An open-fronted tower of trays has no braces, so its two rear corners must keep it square as well as carry weight. Design the corner member; we need 3,000 a year for both corners together.

What it meets, measured from the tower's underside and from the vertical corner line of the trays:
- 14 trays at 54.8 mm pitch, the first at 0, with side and rear flanges 15 mm high. Both flanges stop 3 mm short of the corner line. Joints are 9.5 mm above each tray's underside.
- A top plate ending at 768.7 mm, with a side flange only, joined 9.5 mm below its top.
- Up to 2 mm of room outside the trays, on both faces.
- 56 N of pull in the handle test.
- The back and sides should stay mostly open for cold gas, down to -196 °C.

Holding the corner square calls for a section that is stiff both ways and joins both flanges of every tray. An angle does that with one brake bend in a laser-cut strip of 0.8 mm 5052-H32.

The legs are 17 mm outside and overlap each tray flange by about 13 mm, enough for a spot weld with metal round it. The rest of the back and sides stays open. The 1.2 mm inside radius lies within the 3 mm where the flanges stop short, so the trays seat flat on both legs.

The legs are equal and carry the same weld spots: 15 on each, 3.5 mm across and 11 mm from the corner. One piece therefore serves the left and right corners when turned by 90°. The price is one spot that is never welded, at the top of the rear leg, where the top plate has no flange. The leg ends are rounded to 1.5 mm.

The model, in CadQuery:

```python
"""Rear upright. Stands with its outer corner on the z axis and its legs along +x and +y.
The trays' corner line is at x = y = T, where the inner faces of the legs would meet.

Both legs are marked alike, so that it serves either side; the rear leg's top mark stays unwelded."""

import cadquery as cq

LEVELS = 14
PITCH = 54.8  # from tray to tray
T, BEND_R = 0.8, 1.2  # sheet, and inside radius of its bends
TOP_T = 1.5
CORNER_R = 1.5  # of all blanks
ANGLE_LEG = 17
SPOT_D, SPOT_DEPTH = 3.5, 0.1  # dent of a spot weld; until it is welded, an etched ring marks its place
SPOT_FROM_EDGE = 6  # on the legs of the angle
SPOT_UP = 9.5  # on the flanges: a 16 mm electrode clears the tray's floor
HEIGHT = LEVELS * PITCH + TOP_T
SPOT_Z = [level * PITCH + SPOT_UP for level in range(LEVELS)] + [HEIGHT - SPOT_UP]

part = (
    cq.Workplane("XY")
    .polyline([(0, 0), (ANGLE_LEG, 0), (ANGLE_LEG, T), (T, T), (T, ANGLE_LEG), (0, ANGLE_LEG)])
    .close()
    .extrude(HEIGHT)
    .edges("|Z")
    .edges(cq.selectors.NearestToPointSelector((T, T, HEIGHT / 2)))
    .fillet(BEND_R)
    .edges("|Z")
    .edges(cq.selectors.NearestToPointSelector((0, 0, HEIGHT / 2)))
    .fillet(T + BEND_R)
    .edges("(|Y and >X) or (|X and >Y)")
    .fillet(CORNER_R)
)
for leg, inward in ("XZ", -1), ("YZ", 1):
    spots = (
        cq.Workplane(leg)
        .pushPoints([(ANGLE_LEG - SPOT_FROM_EDGE, z) for z in SPOT_Z])
        .circle(SPOT_D / 2)
        .extrude(inward * SPOT_DEPTH)
    )
    part = part.cut(spots)

result = part
```
